Inside a chiller, cold water runs from the pump's union to the outlet port at one end of the cabinet. This part is the line between them. Positions start at the centre of the port's inner end: u toward the side panel, v into the cabinet, w up.

- Port: a 33.7 mm pipe end, its axis along v.
- Union: a 33.7 mm pipe end at u 26, v 587, w −143. It is level and points toward the port, but 18° aside toward the side panel.
- On the way, at w −143, the line passes between a lagged hose, which reaches out to u 29 at v 238, and a cabinet post, whose inner face lies at u 80 at v 483. It needs 8 mm of insulation all round.
- A bypass nozzle, 14 mm outside, stands upright on the line at u 54, v 350.
- 66 L/min; rated 10 bar; water at 10 to 25 °C, possibly distilled.
- 600 a year.

The line must leave a union at a slant, pass a narrow lane, and climb 143 mm to the port. One bent tube does it without a joint between its ends. It is stainless 304, 33.7 × 2 mm, bent over a mandrel, drilled, and passivated once its ends are welded on.

No thread is cut in it, so 2 mm of wall is enough: at 10 bar the hoop stress is 1.0 × 29.7 / (2 × 2) = 7.4 MPa. The 29.7 mm bore sees 1.6 m/s.

The long run lies at u 54, in the middle of the lane. With its insulation it is 50 mm wide, in 51 mm.

There are three bends, of 18°, 90° and 90°, all with a radius of 51 mm, so one set of tools makes them. The rise leans, crossing 54 mm sideways as it climbs; an upright rise would need a further bend to reach the port. After the last bend 27 mm stay straight, so the end meets the port squarely.

The nozzle's 14.2 mm hole goes through the upper wall only.

The model, in CadQuery:

```python
"""Supply pipe, with its origin at the union's end: x runs against u, away from the side panel, y along v and z along w."""

import math

import cadquery as cq

HALF_L = 515
PORT_X = -176
OUTLET_Z = 663
PIPE_D = 33.7
WELD_PLAY = 0.2  # of a pipe in the hole that it is welded into
SOCKET_IN = 32
BYPASS_AT = (-133, 595)
PUMP = cq.Vector(PORT_X, 250, 193)  # on its axis, between motor and casing
PUMP_OUTLET = (65, 95)
SUPPLY_X, SUPPLY_Z, SUPPLY_RISE_Y, SUPPLY_SKEW, SUPPLY_R, SUPPLY_WALL = -230, 520, -405, 18, 51, 2
TEE = cq.Vector(PORT_X, PUMP.y - PUMP_OUTLET[0], SUPPLY_Z)
TEE_WAY = cq.Vector(-math.sin(math.radians(SUPPLY_SKEW)), -math.cos(math.radians(SUPPLY_SKEW)), 0)
UNION_END = 85
SUPPLY_PATH = [
    TEE + TEE_WAY * UNION_END,
    TEE + TEE_WAY * ((SUPPLY_X - TEE.x) / TEE_WAY.x),
    cq.Vector(SUPPLY_X, SUPPLY_RISE_Y, SUPPLY_Z),
    cq.Vector(PORT_X, SUPPLY_RISE_Y, OUTLET_Z),
    cq.Vector(PORT_X, SOCKET_IN - HALF_L, OUTLET_Z),
]
BYPASS_TAP = cq.Vector(SUPPLY_X, BYPASS_AT[0], SUPPLY_Z)
BYPASS_NOZZLE_D = 14


def bent_tube(path, d, bore, radius):
    """A tube, hose or sleeve whose origin is the first point of its path."""
    line = cq.Wire.makePolygon([point - path[0] for point in path]).fillet(radius)
    section = cq.Plane(origin=(0, 0, 0), normal=path[1] - path[0])
    return cq.Workplane(section).circle(d / 2).circle(bore / 2).sweep(line)


bypass_hole = (
    cq.Workplane("XY", origin=(BYPASS_TAP - SUPPLY_PATH[0]).toTuple())
    .circle((BYPASS_NOZZLE_D + WELD_PLAY) / 2)
    .extrude(PIPE_D)
)

result = bent_tube(SUPPLY_PATH, PIPE_D, PIPE_D - 2 * SUPPLY_WALL, SUPPLY_R).cut(bypass_hole)
```
